The forearm of a robot has a window through which two motors are reached. It needs a lid that keeps out coolant and chips and can be taken off for service.

All positions are from the window's centre. The window is 276 × 92 mm with 14 mm corners, in a flat machined face of at least 304 × 126 mm. Eight M4 threads sit at ±45 and ±135 mm along, ±54 mm across. They open into the forearm, so their screws are set in thread locker, which also seals them. Between lid and face goes a soft sponge seal, squeezed from 2 mm to 1.3, which pushes back with about 0.08 MPa. The lid must stay flat enough between screws to keep that seal closed.

The forearm is carried at the end of a moving arm, so weight counts. It sees no other load than a knock. Temperature 10 to 40 °C. Make it for 1,500 robots a year, one lid on each.

The seal sets the thickness. On the long sides it presses with about 0.08 × 15 = 1.2 N/mm over 90 mm between screws. Even a separate strip 15 mm wide, free to tilt at its screws, would bow by only 0.43 mm there in 3 mm aluminium, out of 0.7 mm of squeeze, and the whole plate is stiffer. The short ends span 108 mm and are the worst place. I estimate that a quarter of the seal's thickness stays squeezed there, still to be tested.

The plate is 300 × 122 mm with 16 mm corners. That covers the window by 12 mm at the ends and 15 along the sides, and stays on the machined face. Eight 4.5 mm holes match the threads.

A flat lid needs no forming, so it is laser-cut from 5052-H32 sheet, which resists coolant and weighs about 0.3 kg. Tumbling takes the burr off the edges before powder coating.

CAD program (CadQuery, mm):

```python
"""Forearm cover, drawn from the robot's wrist centre: the window's centre lies at (-338, 133, 0), x runs along the window, z across it and y out of the face."""

import cadquery as cq


def grid(us, vs):
    return [(u, v) for u in us for v in vs]


CLEARANCE = {3: 3.4, 4: 4.5, 5: 5.5, 6: 6.6, 8: 9, 10: 11, 12: 13.5, 14: 15.5, 16: 17.5}
FOREARM_COVER_Y = 133
FOREARM_COVER_OUTLINE, FOREARM_COVER_THICK = (-488, -188, -61, 61, 16), 3
GASKET_FITTED = 1.3
FOREARM_COVER_SCREWS, SCREW_SIZE = grid((-473, -383, -293, -203), (-54, 54)), 4

u0, u1, v0, v1, radius = FOREARM_COVER_OUTLINE

cover = (
    cq.Workplane("XZ", origin=(0, FOREARM_COVER_Y + GASKET_FITTED, 0))
    .moveTo((u0 + u1) / 2, (v0 + v1) / 2)
    .rect(u1 - u0, v1 - v0)
    .extrude(-FOREARM_COVER_THICK)
    .edges("|Y")
    .fillet(radius)
    .pushPoints(FOREARM_COVER_SCREWS)
    .circle(CLEARANCE[SCREW_SIZE] / 2)
    .cutBlind(-FOREARM_COVER_THICK)
)

result = cover
```
